- Leads a control hose into the flat roof of a circuit breaker's drive box and covers the hole there. Datum: the hole's centre, at the roof's surface.
- Hole: 26 mm; its rubber grommet is 29 across and stands 3 high.
- Hose: corrugated plastic, coming from the left, parallel to the roof, its axis 15.5 up. It ends 21 left of the datum. It measures 28.5 over the ribs and 25.5 in the grooves. The grooves are 2.4 wide; one lies 33 left of the datum.
- Roof: two flush M4 threads, 26 right of the datum, 11 to the front and 11 to the back.
- Room: a cover's edge 19 in front of the datum, a sheet-metal shield 27 behind it.
- Inside, 20 wires of 0.75 mm² at 220 V turn down into the hole. The part must not feed a fire.
- Hands will pull on the hose.
- 1,200 a year.

The hose has to be held against a pull, and its wires have to turn down through the roof under cover. I use a box that is open below, moulded in flame-retardant polycarbonate with walls of 2.

Its left wall is a lip 1.8 thick with a hole of 26.5. The lip sits in the hose's groove 33 from the datum and stands 1 behind the ribs all round, so the hose snaps in and needs no clamp.

The box is 37.4 wide at its foot. That stays 0.3 clear of the cover's edge, and the room inside, 33.4, leaves 2.2 round the grommet. The upper right edge is rounded by 16, where the wires turn down.

A foot 2 thick runs out to the right under the two screws, where a screwdriver reaches them from above. The sides lean half a degree, so that the core draws out downward. The mouth lies across that way and needs a slide.

The foot alone doesn't stand a pull upward. Both its screws are at the right, so 100 N up at the lip, 52 from the foot's root, would bend its section of 36 x 2 with 5,200 N mm. That is 217 MPa, where polycarbonate yields at about 60: the foot would give way at 28 N. So two bosses inside, 8 across, hold the box down near its mouth. They stand 14 left of the datum, 15 to the front and 15 to the back, where they merge with the side walls. They run from the ceiling down to the roof and widen upward, so that the core still draws out downward. They clear the hose's end by 3 and the grommet by 2, and leave 21 between them for the wires.

A tapping screw 3.5 x 9.5 goes up into each boss from inside the drive box, with a bit ratchet. Under that pull the box bears on the roof at its right wall, 33 from the bosses. Each screw then carries 100 x 52 / 33 / 2, or about 80 N, which shears the plastic round its thread with less than 2 MPa, and the foot isn't bent. I ask the roof's designer for two 4 mm holes in the 3 mm sheet, under the bosses.

The model, in CadQuery:

```python
"""Hose elbow. About the point where the hose's axis turns down into the roof."""

import cadquery as cq

SIDES = (-1, 1)
FRAME_TOP = 454.5
DRAFT = 1
HOSE_AT = (33, 470)
HOSE_ROOT_D = 25.5
ELBOW_MOUTH = 98
ELBOW_X = 132
ELBOW_W = 37
ELBOW_WALL = 2
HOSE_LIP_D = HOSE_ROOT_D + 1
HOSE_LIP_T = 1.8
ELBOW_SCREWS = [(ELBOW_X + 26, HOSE_AT[0] + s * 11) for s in SIDES]  # (x, y)
ELBOW_BOSSES = [(-14, s * 15) for s in SIDES]  # (x, y) from the middle of the roof's hole
BOSS_D = 8
BOSS_BORE = (2.9, 20)  # diameter and depth, for a tapping screw 3.5


def elbow_body(wall=0, front=0):
    """The elbow's outside, or the room within walls of these thicknesses."""
    foot, mouth, r = FRAME_TOP - HOSE_AT[1], ELBOW_MOUTH - ELBOW_X + front, ELBOW_W / 2 - wall
    back = r + 0.2
    return (
        cq.Workplane("XY", origin=((mouth + back) / 2, 0, foot))
        .rect(back - mouth, 2 * back)
        .extrude(r - foot, taper=DRAFT / 2)
        .faces(">Z")
        .edges(">X")
        .fillet(16 - wall)
        .edges()
        .filter(lambda e: abs(e.Center().y) > r - 1 and e.Center().z > foot + 1 and e.Center().x > mouth + 1)
        .fillet(8 - wall)
        .faces("<X")
        .edges()
        .filter(lambda e: e.Center().z > foot + 1)
        .fillet(0.8)
    )


foot, r = FRAME_TOP - HOSE_AT[1], ELBOW_W / 2 - 0.5

flange = (
    cq.Workplane("XY", origin=(33 / 2, 0, foot))
    .placeSketch(cq.Sketch().rect(33, 2 * r).vertices().fillet(4))
    .extrude(ELBOW_WALL, taper=DRAFT)
)
# The bosses hold the mouth down on the roof; they widen upward, so that the core draws out.
bosses = (
    cq.Workplane("XY", origin=(0, 0, foot))
    .pushPoints(ELBOW_BOSSES)
    .circle(BOSS_D / 2)
    .extrude(r - foot, taper=-DRAFT / 2)
)
boss_bores = (
    cq.Workplane("XY", origin=(0, 0, foot))
    .pushPoints(ELBOW_BOSSES)
    .circle(BOSS_BORE[0] / 2)
    .extrude(BOSS_BORE[1], taper=DRAFT / 2)
)
# Through the lip only, short of the bosses
hose_hole = cq.Workplane("YZ", origin=(-ELBOW_X, 0, 0)).circle(HOSE_LIP_D / 2).extrude(ELBOW_MOUTH + 2 * ELBOW_WALL)
screw_holes = (
    cq.Workplane("XY", origin=(0, 0, foot - 1))
    .pushPoints([(x - ELBOW_X, y - HOSE_AT[0]) for x, y in ELBOW_SCREWS])
    .circle(4.5 / 2)
    .extrude(ELBOW_WALL + 2)
)

result = (
    elbow_body()
    .union(flange)
    .cut(elbow_body(ELBOW_WALL, HOSE_LIP_T).cut(bosses))
    .cut(hose_hole)
    .cut(screw_holes)
    .cut(boss_bores)
)
```
